When a breaker pole opens under a fault of up to 6 kA, the arc is driven into a stack of ten like plates that chop it into short pieces and cool it. I need the plate.

Datum is the middle of the front edge, where the arc arrives, with X running into the stack. Two insulating cheeks, 0.8 mm thick, hold the plates with their inner faces 10 mm apart. Each cheek is 13 mm deep. For every plate it has two slots, 1.94 mm long and 0.8 mm high, centred at X 4 and X 10; the plates are pressed in there. Slots repeat every 1.6 mm through the stack.

The arc arrives on the centre line and should be drawn inwards, away from the front edge. Some damp in storage must not rust the plates. With ten in a pole and four poles, the line eats 20 million a year.

Magnetic steel pulls an arc towards itself, so the plate is DC01, blanked in a fast die and nickel-plated against rust. Every feature lies in one flat outline, with no bends or holes.

The body is 13 × 10 mm and fills the space between the cheeks. It is 0.8 mm thick to suit the slots, which at 1.6 mm spacing leaves 0.8 mm of air between plates.

A V notch opens 6.8 mm wide at the front and narrows to 1.2 mm at 6.5 mm depth. The arc enters where there is no steel in its way, and the steel on both sides and behind draws it down the V until it has to cross from plate to plate.

Two tabs on each edge, 2 mm wide, press into the 1.94 mm slots. They stand out 0.8 mm and end flush with the outside of the cheeks. The outline is the same about its centre line, so a plate can go in either face up.

CAD program (CadQuery, mm):

```python
"""Arc plate."""

import cadquery as cq

PLATE_T = 0.8
PLATE_L = 13
PLATE_W = 10
TABS = (4, 10)
TAB_W = 2
CHUTE_T = 0.8


def both_sides(half):
    """An outline from its upper half."""
    return [(x, -y) for x, y in half] + half[::-1]


def plate_outline():
    side = [(x + dx, PLATE_W / 2 + dy) for x in TABS for dx, dy in ((-TAB_W / 2, 0), (-TAB_W / 2, CHUTE_T), (TAB_W / 2, CHUTE_T), (TAB_W / 2, 0))]
    return both_sides([(6.5, 0.6), (0, 3.4), (0, PLATE_W / 2), *side, (PLATE_L, PLATE_W / 2)])


result = cq.Workplane("XY").polyline(plate_outline()).close().extrude(PLATE_T / 2, both=True)
```
